- Houses a direct-drive motor for one axis of a camera gimbal. All three axes use it: 150 a year.
- Datum: the mounting face, with Z running into the drive.
- Mount: a plate with a 40.05 mm recess, 1.2 mm deep, and four 3.4 mm holes on a 47 mm circle.
- Front bearing: 37 mm outside, 7 mm wide, from Z 1 to 8, bonded. A 25 mm shaft passes through it.
- Stator: 50 mm outside, stack from Z 13 to 27, bonded. Windings of 46.8 mm stand out 4 mm at both ends.
- Rear: an end bell with a 50.0 mm spigot, 2 mm long, seats at Z 34. Its four M2 screws lie on a 54 mm circle.
- Peak torque 0.57 N m. Landing load 60 N, 85 mm in front of the mount.
- The motor should shed heat. Mass matters, since two of the three ride on the gimbal.

The motor's air gap depends on bearing and stator sharing one axis. So the housing is turned from 6061-T6, with the 37.02 mm bearing seat and the 50.05 mm stator bore cut in one chucking. Aluminium also carries the heat away. Between the two seats the bore is 48.8 mm, which clears the windings and leaves a shoulder for the stack.

The outside is 58 mm. That leaves 4 mm of wall, just enough for M2 threads on the 54 mm circle with 1 mm of metal on either side.

Then it is lightened. The front is cut back 6.5 mm between four feet, 8 mm wide, which hold the M3 threads. Behind them a groove narrows it to 54 mm. Four windows, 12 mm high, let air reach the stator. The pillars between them stand in line with the M2 screws.

Peak torque puts only 0.57 / 0.025 = 23 N on the stator's bond, so the windows cost it nothing. A 40 mm spigot, 1 mm long, centres the drive in its mount.

The part in CadQuery (millimetres):

```python
"""Drive housing."""

import cadquery as cq

PITCH = {2: 0.4, 2.5: 0.45, 3: 0.5, 4: 0.7}
LEAD_IN = 0.4
DRIVE_D, HOUSING_L, FRONT_WALL, BEARING_LIP, DRIVE_PCD, COVER_PCD = 58, 34, 8, 1, 47, 54
SPIGOT_D = 40
SPIGOT_L = 1
BOSS_D, FOOT_W, FOOT_H, WAIST_D, WAIST = 42, 8, 6.5, 54, (9, 16)  # the housing is open between its four feet, and waisted behind them
MOUNT_THREAD = 5.8
COVER_THREAD = 5
STATOR_D = 50
STATOR_Z = 13
WINDING_ROOM = 48.8
WINDOW_Z, WINDOW_L, WINDOW_D, WINDOW_R = 18, 12, 32, 34
FRONT_BEARING = (25, 37, 7)
BOND = 0.02


def tapped(z, way, pcd, d, depth):
    """Four blind threads from height z, up (way 1) or down (way -1), with two pitches of pilot under them."""
    places = cq.Workplane("XY", origin=(0, 0, z)).polarArray(pcd / 2, 45, 360, 4)
    threads = places.circle(d / 2).extrude(way * depth)
    pilots = places.circle((d - PITCH[d]) / 2).extrude(way * (depth + 2 * PITCH[d]))
    return threads.union(pilots)


HOUSING_OUTSIDE = [(SPIGOT_D / 2 - 0.3, -SPIGOT_L), (SPIGOT_D / 2, 0.3 - SPIGOT_L), (SPIGOT_D / 2, 0), (DRIVE_D / 2 - LEAD_IN, 0), (DRIVE_D / 2, LEAD_IN), (DRIVE_D / 2, HOUSING_L)]
STATOR_SEAT = STATOR_D + 0.05
FRONT_SEAT = FRONT_BEARING[1] + BOND
HOUSING_INSIDE = [(STATOR_SEAT / 2 + 0.2, HOUSING_L), (STATOR_SEAT / 2, HOUSING_L - 0.2), (STATOR_SEAT / 2, STATOR_Z), (WINDING_ROOM / 2, STATOR_Z),
                  (WINDING_ROOM / 2, FRONT_WALL), (FRONT_SEAT / 2 + LEAD_IN, FRONT_WALL), (FRONT_SEAT / 2, FRONT_WALL - LEAD_IN),
                  (FRONT_SEAT / 2, BEARING_LIP), (FRONT_BEARING[1] / 2 - 1.5, BEARING_LIP), (FRONT_BEARING[1] / 2 - 1.5, -SPIGOT_L)]


def housing_feet():
    """The bearing's boss, with a foot for each screw."""
    feet = cq.Workplane("XY").circle(BOSS_D / 2).extrude(FOOT_H)
    for angle in (45, 135):
        bar = cq.Workplane("XY").rect(DRIVE_D + 1, FOOT_W).extrude(FOOT_H)
        feet = feet.union(bar.rotate((0, 0, 0), (0, 0, 1), angle))
    # the corners between boss and feet
    corners = cq.selectors.BoxSelector((-18, -18, 0.1), (18, 18, FOOT_H - 0.1))
    return feet.edges("|Z").edges(corners).fillet(3.2)


housing = (
    cq.Workplane("XZ")
    .polyline(HOUSING_OUTSIDE + HOUSING_INSIDE)
    .close()
    .revolve(360, (0, 0, 0), (0, 1, 0))
)

waist = (
    cq.Workplane("XY", origin=(0, 0, WAIST[0]))
    .circle(DRIVE_D / 2 + 1)
    .circle(WAIST_D / 2)
    .extrude(WAIST[1] - WAIST[0])
)
housing = housing.cut(waist)

between_feet = cq.Workplane("XY").circle(DRIVE_D).extrude(FOOT_H).cut(housing_feet())
housing = housing.cut(between_feet)

windows = (
    cq.Workplane("XY", origin=(0, 0, WINDOW_Z))
    .polarArray(WINDOW_R, 0, 360, 4)
    .circle(WINDOW_D / 2)
    .extrude(WINDOW_L)
)
housing = housing.cut(windows)

housing = housing.cut(tapped(0, 1, DRIVE_PCD, 3, MOUNT_THREAD))
housing = housing.cut(tapped(HOUSING_L, -1, COVER_PCD, 2, COVER_THREAD))

result = housing
```
